The front of a leather saddle top needs a stiff form inside it, against which a screw pushes to keep the leather taut. From the saddle clamp's bolt, x is forward and z up. The leather, 4 mm thick, is flat inside at z = 87, about 43 mm wide at x = 101, and narrows to a rounded tip near x = 142; its upper edges are rounded to 10 mm. An M8 screw comes from behind along z = 71 and turns against the piece, its tip at x = 129, with about 2 kN. The head of a bolt below reaches up to z = 59.6, and another piece behind ends at x = 98. Rivets of 4 mm hold the leather at x = 108, on top and on both flanks. Sweat and rain get in. Build 2,000 a year.

The outside has to follow the leather's curves, which a steel investment casting gives without machining.

It is a shell with 4 mm walls, open behind and below. It runs from x = 101 to 139 and from z = 63 to 87, so it clears the bolt head by about 3 mm and the piece behind by 3 mm. The front 8 mm is left solid, because the screw's push arrives there.

A 15 mm boss reaches back from the front to x = 116. Its blind hole, 8.2 mm wide and 13 mm deep, keeps the screw's tip centred while it turns on the floor. At 2 kN the tip's 5.5 mm flat bears on about 24 mm², or 84 MPa, with 10 mm of steel ahead of it.

Three 4.1 mm holes take the rivets, one through the top and one square to each flank. Black paint keeps off rust.

CAD program (CadQuery, mm):

```python
"""Nose piece."""

import cadquery as cq

PIN_HOLE = 8.2
PIN_Z = 71
PIN_DEPTH = 13
PLATE_T = 6
LEATHER_T = 4
NOSE_REAR, NOSE_BOSS, NOSE_TIP, NOSE_FOOT, NOSE_TOP, NOSE_WALL, NOSE_RIVET = 101, 116, 139, 63, 87, 4, 108
RIM_TILT, NOSE_CORNER, WAIST_CORNER = 5, (144, 17), (20, 30)
SADDLE_RIM = cq.Location((0, 0, 50), (0, 1, 0), -RIM_TILT)


def spot(x, y, z=0):
    """A point given in the frame of the saddle's rim."""
    return cq.Vector(*(SADDLE_RIM * cq.Location((x, y, z))).toTuple()[0])


def peg(d, start, end):
    """A cylinder along X, at the height of the pin."""
    return cq.Workplane("YZ", origin=(start, 0, PIN_Z)).circle(d / 2).extrude(end - start)


def flank_rivet(s):
    a, b = (spot(x, s * y) for x, y in (WAIST_CORNER, NOSE_CORNER))
    normal = (spot(0, 0, 1) - spot(0, 0)).cross(b - a) * s
    flank = cq.Plane(a, normal=normal)
    y = -flank.toLocalCoords(cq.Vector(NOSE_RIVET, 0, PIN_Z)).z / flank.zDir.y
    return cq.Plane((NOSE_RIVET, y, PIN_Z), normal=normal)


NOSE_RIVETS = [cq.Plane((NOSE_RIVET, 0, NOSE_TOP)), flank_rivet(-1), flank_rivet(1)]


def saddle_form(skin):
    """The nose of the shape that the leather is pressed over, grown by skin."""
    (nose_x, nose_y), (waist_x, waist_y) = NOSE_CORNER, WAIST_CORNER
    outline = (
        cq.Workplane("XY")
        .polyline([(nose_x, -nose_y), (nose_x, nose_y), (waist_x, waist_y), (waist_x, -waist_y)])
        .close()
    )
    if skin:
        outline = outline.offset2D(skin)
    form = outline.extrude(100).edges("|Z and >X").fillet(15 + skin)
    below_top = cq.Workplane("XY").box(400, 400, NOSE_TOP + skin, centered=(True, True, False))
    return (
        cq.Workplane(obj=form.val().moved(SADDLE_RIM))
        .intersect(below_top)
        .faces(">Z")
        .edges("not <X")
        .fillet(10 + skin)
    )


cavity = saddle_form(-NOSE_WALL).intersect(
    cq.Workplane("YZ", origin=(NOSE_TIP - 2 * NOSE_WALL, 0, 0)).rect(400, 400).extrude(-200)
)
envelope = cq.Workplane("XY", origin=(NOSE_REAR, 0, NOSE_FOOT)).box(
    NOSE_TIP - NOSE_REAR, 60, 40, centered=(False, True, False)
)

part = (
    saddle_form(0)
    .cut(cavity)
    .union(peg(15, NOSE_BOSS, NOSE_TIP))
    .intersect(envelope)
    .cut(peg(PIN_HOLE, NOSE_BOSS, NOSE_BOSS + PIN_DEPTH))  # the tension pin's tip turns on its floor
)
for place in NOSE_RIVETS:
    part = part.cut(
        cq.Workplane(place).workplane(offset=-PLATE_T).circle(4.1 / 2).extrude(PLATE_T + LEATHER_T + 1)
    )

result = part
```
